- Upper leg of a Y-shaped push link that closes one shell of a digging grab.
- Heights run along the link, from the line through its two lower eyes.
- At 460 mm the stem holds a pin boss, 78 mm across and 48 mm wide.
- Two arms, 72 mm wide, meet it from left and right between 335 and 361 mm.
- A 15 mm web stands between the arms, square to the stem, and reaches up to 335 mm.
- At the top the link works between two lugs 60 mm apart.
- Push up to 455 kN along the link, when one shell alone is caught on a stone at the link's steepest lean, 29.6°, and the excavator forces the cylinder back until its relief opens at 350 bar, 395 kN. The cylinder's own 339 kN at 300 bar makes 390 kN there, and half of that when both shells bite. The pull on opening is smaller.
- Soil falls on it constantly.
- 120 a year.

As a plain strut under 455 kN, a section of 72 × 25 mm sees 253 MPa. S355 of this thickness yields at 345 MPa, which leaves a factor of 1.4 when one shell is caught on a stone and the relief opens. With both shells biting at 300 bar it is 108 MPa, which suits S355 with welds nearby. The 72 mm match the arms, so their seams run the full width, and 25 mm passes easily between the lugs.

If the stem ended at the arms, all the push would cross two seams at a corner. It runs on down to 235 mm instead and straddles the web with a slot 15.4 mm wide and 100 mm long. Four seams of throat 6 along the slot could carry the load alone: 455,000 / (4 × 100 × 6) = 190 MPa, where a fillet weld in S355 may see about 240 MPa in shear.

The head is a 50 mm radius round the boss's 78 mm hole. That leaves an 11 mm ring, backed by the boss itself.

The outline is laser-cut in one pass, with slot and eye. Nothing is machined here, as the boss is bored after welding.

The model, in FreeCAD:

```python
"""Link stem."""

import FreeCAD as App
import Part
from FreeCAD import Vector
from math import cos, radians, sin


def polar(centre, radius, angle):
    return centre[0] + radius * cos(radians(angle)), centre[1] + radius * sin(radians(angle))


DOUBLER_X = 260
CHEEK_T = 60
EYE_X = DOUBLER_X - CHEEK_T / 2
LINK_LENGTH = 460
EYE_R = 50
EYE_BOSS_D = 78
ARM_T = 25
ARM_STRAIGHT = 216
ARM_BEND_R = 63
ARM_BEND = 70
STEM_T, STEM_W, STEM_FOOT = 25, 72, 235
WEB_T = 15
ARM_X = EYE_X + ARM_T / 2  # each arm stands over the middle of its eye, so that it is not bent
ARM_KNEE = (ARM_X - ARM_T - ARM_BEND_R, ARM_STRAIGHT)
ARM_SLOPE = (polar(ARM_KNEE, ARM_BEND_R, ARM_BEND)[0] - STEM_T / 2) / sin(radians(ARM_BEND))
WEB_TOP = polar(polar(ARM_KNEE, ARM_BEND_R, ARM_BEND), ARM_SLOPE, ARM_BEND + 90)[1]

stem = Part.makeBox(STEM_W, LINK_LENGTH - STEM_FOOT, STEM_T, Vector(-STEM_W / 2, STEM_FOOT, 0))
slot_w = WEB_T + 0.4
slot = Part.makeBox(slot_w, WEB_TOP, STEM_T, Vector(-slot_w / 2, 0, 0))
eye = Part.makeCylinder(EYE_R, STEM_T, Vector(0, LINK_LENGTH, 0))
bore = Part.makeCylinder(EYE_BOSS_D / 2, STEM_T, Vector(0, LINK_LENGTH, 0))

result = stem.cut(slot).fuse(eye).cut(bore).removeSplitter()
Part.show(result)
```
